- A robot's upper arm ends in two prongs. This lid closes an opening of 54 x 18 mm in the inner wall of one, beside the cable harness.
- Recess round the opening: 85 x 31 mm and 3.7 mm deep, with two M3 threads 70 mm apart on its long centreline.
- It lies on a sponge gasket, 2 mm thick when free and 1.2 mm when squeezed; expect about 100 N on each screw.
- The elbow housing swings past 2 mm above the prong's face, so lid and button heads (1.65 mm high) must stay clear of it.
- Overspray and damp cloths; IP54.
- Quantity: 300 a year.

The recess decides the thickness. Of its 3.7 mm the gasket takes 1.2, and a 2 mm sheet leaves the lid 0.5 mm below the prong's face. The button heads then rise 1.15 mm above that face, which keeps 0.85 mm to the moving elbow.

A thicker lid would be stiffer but would use up that gap. At 2 mm the lid bows a little between screws 70 mm apart, and the soft gasket can follow it.

I laser-cut it from 5052 sheet and paint it. The outline is 84 by 30 mm with 5 mm corner radii, which gives 0.5 mm all round in the recess. It covers the opening by 15 mm at the ends and 6 mm along the sides. Two 3.4 mm holes take the screws, and nothing needs machining.

CAD program (CadQuery, mm):

```python
"""Prong lid."""

import cadquery as cq

CLEAR = {3: 3.4, 4: 4.5, 5: 5.5, 6: 6.6, 8: 9, 10: 11}

PRONG_LID = (84, 30, 2)
PRONG_LID_HOLES = 70

long, wide, thickness = PRONG_LID

result = (
    cq.Workplane("XY")
    .box(long, wide, thickness, centered=(True, True, False))
    .edges("|Z")
    .fillet(5)
    .faces(">Z")
    .workplane(origin=(0, 0, thickness))
    .pushPoints([(PRONG_LID_HOLES / 2, 0), (-PRONG_LID_HOLES / 2, 0)])
    .hole(CLEAR[3])
)
```
